Under the two upper decks of our 12-place rack sit tag readers and their cables, right above the wafer carriers of the tier below. Close that space from beneath, in a way that lets a technician get in to change a reader. Clean air falling through the deck must still pass.

Dimensions run from mid-deck (x) and the deck's front face (y). The posts stand 2,020 mm apart. The deck's front lip, y 0 to 25, and a rib's flange, y 179 to 205, have their undersides in one plane. Both have M4 threads at x 0, ±500 and ±945, at y 15 and y 196. The deck's air holes ahead of the rib are 8 mm, at x ±10, ±490, ±510, ±970 and ±990, in five rows from y 80 to 160.

You have 30 mm below that plane. Nothing rests on the part, but gloved hands wipe it with isopropanol. Make 120 a year.

This part carries only itself, so a flat sheet will do: 1 mm 304, laser cut, 2,010 × 201 mm, without folds. It sags most in the end spans, 445 mm between screws. A strip 1 mm wide weighs 0.000078 N/mm, so sag ≈ 0.000078 × 445⁴/(185 × 193,000 × 0.083) ≈ 1 mm, against 30 mm of room.

It ends 5 mm short of each post, so it can be offered up from below without scraping, and its front edge lies 5 mm behind the deck's face. Ten 5 mm holes leave 0.5 mm round each M4 screw, which takes up small errors between a welded rib and a folded lip over 2 m.

Fifty 8 mm holes repeat the deck's own pattern, so air that comes through the deck finds a hole straight below. Left square by the laser, the cut edges would be too sharp for the gloves and wipes that run over them. After cutting, all of them, the rims of the holes included, are broken 0.3 mm on both faces. The screw holes then open to 5.6 mm at the faces, still well under the 7.6 mm heads.

CAD program (OpenSCAD, mm):

```openscad
// Long cover. x = 0 is mid-deck, and y = 0 is the middle of the deck's depth, 280 mm behind its front face.
// The top face, at z = 0, lies against the undersides of lip and rib.

$fn = 48;

SPAN = 2020;  // between the posts
SLOTS = 4;
PITCH = 500;
DEPTH = 560;
LIP_BACK = 50;
VENT_D = 8;
VENT_PITCH = 20;
VENT_Y = 260;
VENT_ROWS = 24;
RIB_WEB = 20;
COVER_T = 1;
COVER_MARGIN = 10;
EDGE_BREAK = 0.3;  // on all cut edges, on both faces
REAR_PIN_Y = -120;
COVER_Y = [15 - DEPTH / 2, REAR_PIN_Y + RIB_WEB + 16];  // rows of cover screws

function row(count, pitch) = [for (k = [0 : count - 1]) (k - (count - 1) / 2) * pitch];

borders = row(SLOTS - 1, PITCH);

// Where the cover screws stand along a deck.
stations = concat(borders, row(2, SPAN - 2 * LIP_BACK - 30));

columns = row(floor(SPAN / VENT_PITCH) - 1, VENT_PITCH);
last = len(columns) - 1;

// Two columns of air holes at each end, and one on each side of every border between places.
full_columns = concat(
    [columns[0], columns[1], columns[last - 1], columns[last]],
    [for (b = borders, x = row(2, VENT_PITCH)) b + x]
);

vents = [for (x = full_columns, k = [0 : VENT_ROWS - 1]) [x, VENT_Y - k * VENT_PITCH]];

module rounded_rectangle(size, r) {
    offset(r = r) offset(delta = -r) square(size, center = true);
}

// The sheet with its outline broken on both faces.
module blank(size, r) {
    hull() {
        linear_extrude(height = COVER_T)
            rounded_rectangle([size[0] - 2 * EDGE_BREAK, size[1] - 2 * EDGE_BREAK], r - EDGE_BREAK);
        translate([0, 0, EDGE_BREAK])
            linear_extrude(height = COVER_T - 2 * EDGE_BREAK)
                rounded_rectangle(size, r);
    }
}

// Cuts a hole with broken rims; its 45 degree cones run on past both faces.
module hole(r) {
    rim = r + 2 * EDGE_BREAK;
    rotate_extrude()
        polygon([
            [0, -COVER_T - EDGE_BREAK], [rim, -COVER_T - EDGE_BREAK], [r, EDGE_BREAK - COVER_T],
            [r, -EDGE_BREAK], [rim, EDGE_BREAK], [0, EDGE_BREAK]
        ]);
}

module cover() {
    difference() {
        translate([0, (COVER_Y[0] + COVER_Y[1]) / 2, -COVER_T])
            blank([SPAN - COVER_MARGIN, COVER_Y[1] - COVER_Y[0] + 2 * COVER_MARGIN], 3);
        for (x = stations, y = COVER_Y)
            translate([x, y, 0]) hole(2.5);
        for (p = vents)
            if (p[1] <= REAR_PIN_Y)
                translate([p[0], p[1], 0]) hole(VENT_D / 2);
    }
}

cover();
```
